A robot backs up to its charging dock, where two sprung pins touch its rear. This part is the surface that one pin lands on.

- Sits on a round plastic shell, radius 250.
- Angles are from the middle of the shell's rear. The shell has 4.5 mm holes at −12° and +12°, and a 9 mm hole at +8° through which the current leaves by an M4 screw and metal sleeve.
- The screws' heads are 7.6 mm across.
- The pin lands up to 25 mm to either side of the middle.
- A second contact lies 30 mm higher; at least 10 mm must stay free between them.
- 29.4 V, 4 A.
- Touched, wiped and scraped every day, indoors.
- 200 a year.

A pin that may land anywhere over 50 mm calls for a strip. Brass conducts well. It is laser-cut from 2 mm sheet, rolled to an inner radius of 250 so that it lies flat on the shell, and nickel-plated against tarnish. Even soft brass loses over a quarter of so gentle a curve when it leaves the rolls, so it is rolled tighter, to about 180, and opens to 250; harder brass needs a tighter radius still.

The strip is 130 mm long round the curve and 16 mm high, which leaves 14 mm to its neighbour. The outer holes at ±12° lie 52 mm from the middle, and the terminal hole at +8° lies 35 mm from it. Between the screw heads the pin finds a clear face from −48 to +31 mm, so it never lands on a head.

The smallest section, at a 4.5 mm hole, is (16 − 4.5) × 2 = 23 mm². At 4 A that is 0.2 A/mm², so the strip stays cool. Its thickness is there for wear and for lying flat between the screws.

The strip stands 2 mm proud of the shell and is touched and wiped every day, so square corners and edges fresh from the laser could cut a hand. Its four corners are therefore cut to a radius of 3 mm, and after cutting its outer edges are rounded to a radius of 0.5 mm, ahead of the plating.

The part in CadQuery (millimetres):

```python
"""Dock contact. The origin is on the shell's axis, at half the strip's height; the strip is drawn at the shell's front (-y), and a half turn round that axis brings it to the rear."""

import math
import cadquery as cq

BODY_R = 250
CONTACT = (130, 16, 2)
CONTACT_CORNER, CONTACT_EDGE = 3, 0.5  # radii that spare the hands which touch and wipe it
CONTACT_ANGLE = 12
STUD_ANGLE = 8
CLEAR = {3: 3.4, 4: 4.5, 5: 5.5, 6: 6.6}


def sin(degrees):
    return math.sin(math.radians(degrees))


def cos(degrees):
    return math.cos(math.radians(degrees))


def around(angle, r):
    """A point at that angle from the front, round the body's axis."""
    return (r * sin(angle), -r * cos(angle))


def curved_strip(inner, t, start, end, height):
    """Part of a ring, between two angles from the front."""
    outer, middle = inner + t, (start + end) / 2
    return (
        cq.Workplane("XY")
        .moveTo(*around(start, inner))
        .threePointArc(around(middle, inner), around(end, inner))
        .lineTo(*around(end, outer))
        .threePointArc(around(middle, outer), around(start, outer))
        .close()
        .extrude(height / 2, both=True)
    )


length, width, t = CONTACT
half = math.degrees(length / 2 / BODY_R)
contact = (
    curved_strip(BODY_R, t, -half, half, width)
    .edges("%LINE and (not |Z)")
    .fillet(CONTACT_CORNER)
    .faces("<Y")
    .edges()
    .fillet(CONTACT_EDGE)  # round the outer face, before the plating
)

hole = cq.Workplane("XZ", origin=(0, -BODY_R, 0)).circle(CLEAR[4] / 2).extrude(2 * t, both=True)
for a in (-CONTACT_ANGLE, STUD_ANGLE, CONTACT_ANGLE):
    contact = contact.cut(hole.rotate((0, 0, 0), (0, 0, 1), a))

result = contact
```
